A robot's wheel is sprung by a strut, whose upper eye needs an anchor under a flat plate.

1. Datum: the eye's centre. The plate's underside is 13.5 above it.
2. The eye is 14 wide, with a radius of 8.5, on a hardened 8 mm pin 24 long. A knurl over 4.5 mm at one end of the pin, pressed into the anchor, holds it.
3. The strut's body, 46 across, starts 15 below the eye. Its lower end leans toward -x by 11° to 23° as the wheel moves.
4. The plate is 8 thick and has countersunk holes for M5 x 16 screws from above, at x = -21 and -36 on the centre line. A pinion passes 1 mm above the plate, so nothing may stand out on top.
5. The strut pushes up with about 1,000 N in a bump under full braking. It pulls with up to 400 N when drive or brake torque stretches it.
6. Mud and water.
7. 200 a year.

The large force pushes up, so I let the lug bear on the plate right over the eye, and leave the screws only the smaller pull, though with a lever. It is a fork of 6061-T6, 24 wide, milled from flat bar.

A 14.3 mm slot gives the eye 0.3 mm of play and leaves two cheeks of 4.85 mm. The pin presses on them with 1,000 / (8 x 9.7) = 13 MPa, which is harmless. The slot runs back to x = -13, 4.5 mm behind the eye, and is open at the front, top and bottom, so one cutter makes it.

Behind the fork a tail reaches to x = -44 for the two screws. It is 8 mm thick: an M5 x 16 screw, less 8 mm of plate, fills exactly that thread. Its underside stays 5.5 above the eye's centre. At the steepest lean the strut's shoulder comes up to about 5 below, so some 10 mm stay free.

The pull pries the lug about the tail's end, 44 behind the eye. The front screw is 23 from that end, and even alone would take about 400 x 44 / 23 = 770 N, which an M5 in 8 mm of thread holds several times over.

The model, in FreeCAD:

```python
"""Strut lug. Its origin is the middle of the strut's upper eye."""

import math

import FreeCAD as App
import Part
from FreeCAD import Vector

TURN_Z, PLATE_T = 362, 8
STRUT_Z = 348.5
EYE_D = 8
EYE_W = 14
LUG_W, LUG_GAP, LUG_U, LUG_R, LUG_SCREWS, LUG_SLOT = 24, EYE_W + 0.3, (-44, 12), 9.5, (-36, -21), -13
LUG_DROP = TURN_Z - STRUT_Z


def lug_slot():
    slot = Part.makeBox(LUG_U[1] - LUG_SLOT + 10, LUG_GAP, 2 * LUG_W, Vector(LUG_SLOT, -LUG_GAP / 2, -LUG_W))
    upright = [e for e in slot.Edges if abs(e.CenterOfMass.z) < 1e-6]
    return slot.makeFillet(4.5, upright)


def lug_side():
    y = -LUG_W / 2
    r = 4.5
    under = LUG_DROP - PLATE_T
    mid = r * (1 - math.sqrt(0.5))

    outline = Part.makePolygon([
        Vector(LUG_R, y, 0),
        Vector(LUG_U[1], y, LUG_DROP),
        Vector(LUG_U[0], y, LUG_DROP),
        Vector(LUG_U[0], y, under),
        Vector(-LUG_R - r, y, under),
    ])
    corner = Part.Arc(
        Vector(-LUG_R - r, y, under),
        Vector(-LUG_R - mid, y, under - mid),
        Vector(-LUG_R, y, under - r),
    ).toShape()
    flank = Part.LineSegment(Vector(-LUG_R, y, under - r), Vector(-LUG_R, y, 0)).toShape()
    eye = Part.Arc(Vector(-LUG_R, y, 0), Vector(0, y, -LUG_R), Vector(LUG_R, y, 0)).toShape()
    return Part.Face(Part.Wire(outline.Edges + [corner, flank, eye]))


part = lug_side().extrude(Vector(0, LUG_W, 0))
part = part.cut(lug_slot())
part = part.cut(Part.makeCylinder(EYE_D / 2, LUG_W, Vector(0, -LUG_W / 2, 0), Vector(0, 1, 0)))
for u in LUG_SCREWS:
    part = part.cut(Part.makeCylinder(2.5, 2 * LUG_W, Vector(u, 0, -LUG_W)))  # M5

result = part
Part.show(result)
```
